Hang a 60 mm square servo motor of 1.8 kg under the roof of a housing in an industrial arm, so that it can slide 4 mm each way across its axis to tension a belt. Measured from the motor's axis and flange face, the roof's underside lies 53 mm above the axis. Two M6 screws come down through it in slots that allow this slide, 22 and 42 mm behind the face, and two 6 mm pins stand 5 mm out of it, 12 mm to each side and 32 mm behind. The motor has a 50 mm pilot and four M5 screws on a 70 mm circle. The belt pulls sideways with some 200 N, 24 mm ahead of the face, and the motor must stay parallel within 0.1 degrees. 600 a year.

An upright plate for the motor and a foot under the roof make an angle, so one bend in 5 mm steel gives the whole part. The belt's 200 N acts about 50 mm below the foot, which is 10 N m. Where it twists the 48 mm wide foot, that gives 3 × 10,000 / (48 × 5²) = 25 MPa, so stiffness and thread length set the thickness.

The M5 and M6 holes are tapped straight into the sheet, since nobody can hold a nut inside the housing. The pilot hole is 50.4 mm.

Seen from above, parallelism comes from the pins. They run in two slots of 6.04 mm in the foot, 24 mm apart, and 0.04 / 24 is 0.1 degrees. A laser can't hold that width, so these slots are milled after bending. All other edges are laser-cut, and the bracket is zinc-plated.

The pins don't keep the motor from tilting up or down. The bend alone wouldn't either: a press brake holds it to some 0.5 degrees, five times what is allowed. So the motor's seat is milled after bending, square to the foot's top within 0.1 mm over 60, which is 0.1 degrees, and the slots are then milled parallel to it. Over the motor's height, such a bend runs out by 60 × tan 0.5° = 0.5 mm, half of it to each side of the middle. A cut 0.5 mm deep in the middle therefore cleans the whole seat. It leaves the M5 screws 4.5 mm of thread, and 4.3 mm at the worst. The sheet stands 0.5 mm further back to make up for the cut, so the motor's flange stays where it belongs.

The part in FreeCAD (millimetres):

```python
"""J4 motor bracket. The origin lies on the motor's axis, in its flange face; X points up to the roof, and Z ahead along the shaft."""

import math
import FreeCAD as App
import Part
from FreeCAD import Vector

SETTING_PIN = 6


def polar(radius, angle):
    return radius * math.cos(math.radians(angle)), radius * math.sin(math.radians(angle))


def circle(count, diameter, start=0):
    return [polar(diameter / 2, start + 360 * k / count) for k in range(count)]


def pair(spacing):
    return [(-spacing / 2, 0), (spacing / 2, 0)]


def outline(*points):
    """A polygon; a third number rounds that corner."""
    corners = []
    for k, (x, y, *radius) in enumerate(points):
        corner = Vector(x, y, 0)
        if not radius:
            corners.append((corner,))
            continue
        back = (Vector(*points[k - 1][:2], 0) - corner).normalize()
        ahead = (Vector(*points[(k + 1) % len(points)][:2], 0) - corner).normalize()
        half_angle = back.getAngle(ahead) / 2
        reach = radius[0] / math.tan(half_angle)
        middle = (back + ahead).normalize() * (radius[0] / math.sin(half_angle) - radius[0])
        corners.append((corner + back * reach, corner + middle, corner + ahead * reach))
    edges = []
    for k, corner in enumerate(corners):
        edges.append(Part.LineSegment(corners[k - 1][-1], corner[0]).toShape())
        if len(corner) == 3:
            edges.append(Part.Arc(*corner).toShape())
    return Part.Face(Part.Wire(edges))


def slot(centre, start, end, width):
    """Along Y, between the centres of its round ends."""
    r = width / 2
    a, b = centre + Vector(0, start, 0), centre + Vector(0, end, 0)
    up = Vector(0, 0, r)
    return Part.Face(Part.Wire([
        Part.LineSegment(a - up, b - up).toShape(),
        Part.Arc(b - up, b + Vector(0, r, 0), b + up).toShape(),
        Part.LineSegment(b + up, a + up).toShape(),
        Part.Arc(a + up, a - Vector(0, r, 0), a - up).toShape(),
    ]))


SERVO_PILOT, SERVO_HOLES, SERVO_SCREW = 50, 70, 5
MOTOR_SHEET, ANGLE_HALF, ANGLE_HEEL, ANGLE_FOOT = 5, 33, 53, (52, 24)  # foot: length, half width
SEAT_CUT, SEAT_HALF = 0.5, 34  # the motor's seat is milled so deep after bending, square to the foot's top within 0.1 over 60
J4_PLAY = 4
J4_SLOTS = Vector(ANGLE_HEEL, 0, -32)
J4_BRACKET_SCREW, J4_BRACKET_SCREWS = 6, [(0, 10), (0, -10)]
J4_GUIDES = pair(24)


def motor_holes():
    """The holes for a 60 mm servo's pilot and screws."""
    holes = [Part.makeCylinder(SERVO_PILOT / 2 + 0.2, MOTOR_SHEET, Vector(0, 0, -SEAT_CUT))]
    for x, y in circle(4, SERVO_HOLES, 45):
        holes.append(Part.makeCylinder(SERVO_SCREW / 2, MOTOR_SHEET, Vector(x, y, -SEAT_CUT)))
    return holes


knee, bend, (end, half) = ANGLE_HEEL - 2 * MOTOR_SHEET, -MOTOR_SHEET - SEAT_CUT, ANGLE_FOOT

side = [(-ANGLE_HALF, -ANGLE_HALF, 6), (ANGLE_HALF - 2, -ANGLE_HALF, 6), (knee - 3, -half, 3), (knee, -half)]
plate = outline(*side, *((x, -y, *rest) for x, y, *rest in side[::-1])).extrude(Vector(0, 0, MOTOR_SHEET))
plate.translate(Vector(0, 0, -SEAT_CUT))
plate = plate.cut(motor_holes())

low, high = -SEAT_CUT, MOTOR_SHEET - SEAT_CUT
section = Part.Face(Part.makePolygon([
    Vector(knee, -half, low), Vector(knee, half, low), Vector(knee, half, high), Vector(knee, -half, high), Vector(knee, -half, low)]))
elbow = section.revolve(Vector(knee, 0, bend), Vector(0, 1, 0), 90)

foot = Part.makeBox(MOTOR_SHEET, 2 * half, end + bend, Vector(ANGLE_HEEL - MOTOR_SHEET, -half, -end))
corners = [e for e in foot.Edges if e.BoundBox.ZMax < -end + 0.01 and abs(abs(e.CenterOfMass.y) - half) < 0.01]
foot = foot.makeFillet(5, corners)

bracket = plate.multiFuse([elbow, foot]).removeSplitter()

seat = Part.makeBox(2 * SEAT_HALF, 2 * SEAT_HALF, 2 * SEAT_CUT, Vector(-SEAT_HALF, -SEAT_HALF, -2 * SEAT_CUT))
bracket = bracket.cut(seat)

through = Vector(-MOTOR_SHEET, 0, 0)
for y, z in J4_BRACKET_SCREWS:
    bracket = bracket.cut(Part.makeCylinder(J4_BRACKET_SCREW / 2, MOTOR_SHEET, J4_SLOTS + Vector(0, y, z), through))
for y, z in J4_GUIDES:
    guide_slot = slot(J4_SLOTS + Vector(0, y, z), -J4_PLAY, J4_PLAY, SETTING_PIN + 0.04)
    bracket = bracket.cut(guide_slot.extrude(through))

result = bracket.removeSplitter()
Part.show(result)
```
